Four of these carry the idler wheels of a 1:87 bulldozer model, so we need 80,000 a year. Each spans a zinc fork that measures 7.6 mm over its outside faces, with two cheeks 1.15 mm thick, a 5.3 mm gap between them and 1.25 mm holes in line; the wheel between them is 4.9 mm wide, has a 1.4 mm bore and must turn freely. A hand on the model can put 15 N on one wheel, the outer end is in plain view on a yellow machine, and behind the inner cheek there is 2.7 mm of room.

The pin has to pass two cheeks and a wheel, stay put for good and leave the wheel loose. A semi-tubular rivet does this in one stroke, and 80,000 a year suits cold heading from steel wire.

The shank is 1.2 mm, a slip fit in the cheeks and 0.2 mm loose in the wheel. With 15 N in the middle of the 5.3 mm gap, bending is 15 x 5.3 / 4 = 20 N·mm, or about 117 MPa in a 1.2 mm pin, which steel carries easily.

The head, 2.2 mm across and 0.45 mm high, sits outside where it shows, and is painted yellow. The tail has a 0.8 mm hollow that starts 0.3 mm inside the inner cheek's face. Only this thin tube is flared, to 1.8 mm, so the solid shank doesn't swell and the cheeks aren't squeezed onto the wheel. The finished tail stands out 0.25 mm. The model shows it so, but the pin is headed with a straight 1.2 mm tail, or it wouldn't pass the holes. For the same metal that tail must stand out 0.25 x (1.8² - 0.8²) / (1.2² - 0.8²) = about 0.8 mm, so the pin is made 8.4 mm long under the head.

The model, in CadQuery:

```python
"""Idler pin, drawn as riveted; it is made with a straight tail."""

import cadquery as cq

PIN_D = 1.2
HEAD_D = 2.2
HEAD_H = 0.45
HOLLOW_D = 0.8
FLARE_D = 1.8
FLARE_H = 0.25
FRAME_IN = 12.7
FRAME_OUT = 20.3
IDLER_PIN_L = FRAME_OUT - FRAME_IN

grip = IDLER_PIN_L
r, hollow, flare = PIN_D / 2, HOLLOW_D / 2, FLARE_D / 2
end = -grip - FLARE_H
rounding = 0.1

result = (
    cq.Workplane("XZ")
    .moveTo(0, 0.4 - grip)
    .lineTo(hollow, 0.3 - grip)
    # flared tail
    .lineTo(hollow, end + rounding)
    .tangentArcPoint((hollow + rounding, end), relative=False)
    .lineTo(flare - rounding, end)
    .tangentArcPoint((flare, end + rounding), relative=False)
    .lineTo(flare, -grip)
    .lineTo(r, -grip)
    .lineTo(r, 0)
    # head
    .lineTo(HEAD_D / 2, 0)
    .lineTo(HEAD_D / 2, HEAD_H - 0.15)
    .lineTo(HEAD_D / 2 - 0.15, HEAD_H)
    .lineTo(0, HEAD_H)
    .close()
    .revolve(360, (0, 0, 0), (0, 1, 0))
)
```
